- One of two side walls of a welded box arm that carries a patient table.
- Datum: the joint's vertical axis, with x along the arm.
- The wall stands between a floor and a roof that are 249 mm apart, and is welded to both.
- Roof and floor have windows 200 mm wide and up to 190 mm long between joint and nose. Over the joint the roof is open, and there the twist leaves through the floor.
- At the joint it continues a rolled wall of 180 mm outer radius. From there its outer face runs straight, leaning 1.65° inward, to a nose plate at x = 695.
- Near the nose, bars welded to it end 152 mm from the arm's centre line, and a gear case reaches 150 mm.
- A cover leaves 21 mm outside the wall at the joint and 13 mm at the nose.
- The arm bears 6,800 N·m of bending at the joint and 2,460 N·m of twist.
- Painted after welding. 40 a year.

The walls close the box, and a closed box is what resists the twist. Over an enclosed area of about 340 × 265 mm, 2,460 N·m makes 14 N/mm of shear flow, under 2 MPa in an 8 mm wall. The windows interrupt that flow, so the strips of roof beside them bend. Each takes half of the roof's 4,600 N on half a window's length, 95 mm: 220 N·m, or about 39 MPa in a strip of 65 × 8 mm.

Bending is no harder. If the two walls carried all 6,800 N·m alone, without floor and roof, their edges would see 41 MPa. S355 plate of 8 mm is therefore chosen for stiffness and easy welding.

The nose limits the thickness as well. The outer face arrives there about 160 mm from the centre line, so 8 mm brings the inner face to the ends of the bars at 152 and still clears the gear case.

The result is a plain rectangle, 689 × 249 mm, laser-cut. It ends about 1 mm short of the nose plate, so it doesn't hold that plate off its seat. It has no holes.

CAD program (build123d, mm):

```python
"""Link 2 side. Drawn flat: the origin is the lower corner at the joint end, 5 mm along the arm from the joint's axis; x runs along the wall, y up and z through its thickness."""

from functools import cache
from build123d import *

MOUNT_T = 20  # the floor's thickness
L2_END = 695
L2_Z0 = 350
L2_Z1 = 627
L2_WALL_T = 8
L2_WALL_H = L2_Z1 - L2_Z0 - MOUNT_T - L2_WALL_T


def block(xs, ys, zs, mode=Mode.ADD):
    with Locations((sum(xs) / 2, sum(ys) / 2, sum(zs) / 2)):
        Box(abs(xs[1] - xs[0]), abs(ys[1] - ys[0]), abs(zs[1] - zs[0]), mode=mode)


L2_SIDE_L = L2_END - 6


def strip(length, height, t):
    with BuildPart() as wall:
        block((0, length), (0, height), (0, t))
    return wall.part


@cache
def make_link_2_side():
    return strip(L2_SIDE_L, L2_WALL_H, L2_WALL_T)


result = make_link_2_side()
```
